Our robot's lifting drive needs one intermediate shaft. All positions are along it from its middle, in mm, positive to the right.

Bearing rings with 20 bores sit from 99 to 124 on both sides and clamp with set screws. A torque limiter, bore 20 with a 6 wide keyway, sits from −20.7 to 41.3; its chain runs at 19. Two chain pinions, also bore 20 with 6 wide keyways, have hubs from 48.4 to 88.4 on each side; their chains run at ±52.

The limiter slips at 160 N m and the pinions share that equally. At that moment the middle chain pulls 2.3 kN and each outer one 3.5 kN, all in the same direction. Blows in combat make it slip often. The pinions must stay in step with each other.

Because all three chains pull the same way, bending governs. Bearing reactions near ±107 mm give about 315 N m at the limiter, and 32M/πd³ on 20 mm is 400 MPa. The limiter's keyway runs through that very spot and leaves about 640 of the 785 mm³, which makes it 490 MPa. I take 42CrMo4, hardened and tempered, which yields at about 750 MPa, and grind it after milling.

So the shaft bears a slip, but not endless slipping. Keyway corners raise the 400 MPa of the full round about 2.1 times locally, to 840 MPa, and the steel's fatigue strength is only about 500 MPa polished, and about 300 in a milled keyway of this size: as drawn, the shaft will crack in time. I can't cure that within the brief: its bores hold the shaft to 20 mm, and neither a stronger steel nor a hardened skin will surely close a gap of 2.8 times. A lasting one needs about 30 mm, where 840 falls to 250 MPa, with bearings and limiter to match. The 11-tooth pinions can't take that bore, as their necks are only 30 mm across; pinions of 14 teeth can, but the same slip torque then gives the arm a fifth less lift. The lead engineer must choose: 30 mm with new bearings, limiter and pinions and less lift, or 20 mm with full lift and a shaft that wears out. Until then it stays at 20 mm, as a wearing part: make a spare with it, check the keyways for cracks with dye after every event, and change the shaft at the first one.

The shaft is one plain diameter, 19.98 mm, so that every bore slides on. It is 256 mm long and stands 4 mm out of each bearing ring, with 1 mm chamfers.

Three round-ended keyways, 6 mm wide and 3.5 mm deep, lie on one line, which keeps both pinions in step. The limiter's is 56 mm long: 160 N m makes 16 kN at the surface, and over 50 × 2.5 mm of key that is 128 MPa. Each pinion carries half the torque, so a 36 mm keyway is enough, at 107 MPa.

The part in build123d (millimetres):

```python
"""Countershaft, along Z from its middle. +Z points left, so places to the right have a negative z."""

import math
from build123d import *

def chain_centres(pitch, links, small, large):
    """Centre distance of two sprockets under a chain of so many links."""
    free = links - (small + large) / 2
    return pitch / 4 * (free + math.sqrt(free**2 - 2 * ((large - small) / math.pi) ** 2))


PLATE = 6.35  # quarter-inch stock for 6 mm plate
OUTPUT_D = 17
CHEEK_Y = 80
ARM_HUB_T = 18
COUNTER_D = 20
SHAFT_FIT = 0.02
SHAFT_HALF = 128
SHAFT_CHAMFER = 1
COUNTER_KEY = (6, 6, 36)
LIMITER_KEY = (6, 6, 56)
MOTOR_KEY = (5, 5, 32)
KEY_DEPTH = {5: 3, 6: 3.5, 8: 4}
FIRST = dict(pitch=9.525, roller=6.35, inside=5.72, plate=8.2, leaf=1.2, tooth=5.3, rows=(-5.12, 5.12), small=12, large=45, links=78, slack=0)  # ISO 606 06B-2
SECOND = dict(pitch=12.7, roller=8.51, inside=7.75, plate=11.8, leaf=1.5, tooth=7.2, rows=(0,), small=11, large=34, links=42, slack=0.6)  # ISO 606 08B-1, one at each cheek
for stage in (FIRST, SECOND):
    stage["centres"] = chain_centres(stage["pitch"], stage["links"], stage["small"], stage["large"]) - stage["slack"]
    stage["width"] = stage["tooth"] + 2 * stage["rows"][-1]
FIRST_Y, SECOND_Y = 19, CHEEK_Y - PLATE - ARM_HUB_T - SECOND["tooth"] / 2
MOTOR_SPROCKET = dict(stage=FIRST, bore=OUTPUT_D, key=MOTOR_KEY, hub=34, length=38, groove=(26, 4), screw=(5, 8))
COUNTER_PINION = dict(stage=SECOND, bore=COUNTER_D, key=COUNTER_KEY, hub=40, length=40, groove=(30, 5), screw=(6, 10))
for sprocket in (MOTOR_SPROCKET, COUNTER_PINION):
    sprocket["middle"] = (sprocket["length"] - sprocket["stage"]["width"]) / 2  # from the middle of the teeth
LIMITER_L = 62
LIMITER_FLANGE = 11.5
LINING = 3
LIMITER_BACK = -(FIRST["width"] / 2 + LINING + LIMITER_FLANGE)
PINION_KEY_Y, LIMITER_KEY_Y = SECOND_Y + COUNTER_PINION["middle"], FIRST_Y - LIMITER_BACK - LIMITER_L / 2
COUNTER_KEYS = [(COUNTER_KEY, -PINION_KEY_Y), (LIMITER_KEY, LIMITER_KEY_Y), (COUNTER_KEY, PINION_KEY_Y)]


def key_seat(d, key, at):
    """The floor of a key's pocket, on the +X side of a shaft along Z."""
    with BuildSketch(Plane((d / 2 - KEY_DEPTH[key[0]], 0, at), x_dir=(0, 0, 1), z_dir=(1, 0, 0))) as sketch:
        SlotOverall(key[2], key[0])
    return sketch.sketch


d = COUNTER_D
keys = COUNTER_KEYS

with BuildPart() as part:
    Cylinder((d - SHAFT_FIT) / 2, 2 * SHAFT_HALF)
    chamfer(part.edges().filter_by(GeomType.CIRCLE), SHAFT_CHAMFER)
    for key, y in keys:
        extrude(key_seat(d, key, -y), d, mode=Mode.SUBTRACT)

result = part.part
```
